A push bow of 20 mm round stainless bar folds on two side pivots and locks at any of several angles. One pivot piece is needed at the end of each leg.

With the pivot axis as datum:
- the bar ends 22 mm away and points at the axis;
- a stainless locking ring, 27 mm across and 3.5 mm thick with an 8.2 mm bore, is welded on the inner face. It meshes with an equal ring on a fixed boss threaded M8;
- outside sit a 1.6 mm washer and a clamp lever with a 25 mm long M8 stud, which needs at least 8 mm of thread in the boss.

The operator pulls with up to 200 N at the bow's far end, 394 mm from the axis, shared by both legs. Site use in rain; 120 pieces a year.

The stud sets the thickness. Of its 25 mm, the washer takes 1.6, the two locking rings 7 and the thread 8, which leaves 8.4 mm. I use 8 mm plate in 304, which welds to the bar and the ring and needs no paint.

The outline is laser-cut. Its round end has the locking ring's 27 mm diameter, and its flanks run straight to a root 24 mm wide, 2 mm more than the bar on each side for the weld. At the root each leg's 100 N acts on 372 mm: 37 Nm on a section of 8 × 24 mm is 48 MPa, against a yield of 205 MPa.

The 8.2 mm pivot hole is drilled through both eyes after welding to the bow, so that the two holes line up.

CAD program (OpenSCAD, mm):

```openscad
// Bow eye.

$fn = 96;

GRIP_D = 20;
BOW_EYE_T = 8;
SERRATED = [27, 3.5];
BOW_START = 22;

eps = 0.01;

// A lug's outline: straight from both ends of its root to a round end about centre.
module eye(root, centre, radius, root_end) {
    hull() {
        translate(centre) circle(r = radius);
        polygon([centre, root, root_end]);
    }
}

// A flat piece; holes are [u, v, diameter].
module plate(thickness, holes = []) {
    difference() {
        linear_extrude(height = thickness) children();
        for (hole = holes)
            translate([hole[0], hole[1], -eps])
                cylinder(d = hole[2], h = thickness + 2 * eps);
    }
}

root = GRIP_D / 2 + 2;

translate([-BOW_EYE_T / 2, 0, 0])
    rotate([90, 0, 90])
        plate(BOW_EYE_T, [[0, 0, 8.2]])
            eye([BOW_START, -root], [0, 0], SERRATED[0] / 2, [BOW_START, root]);
```
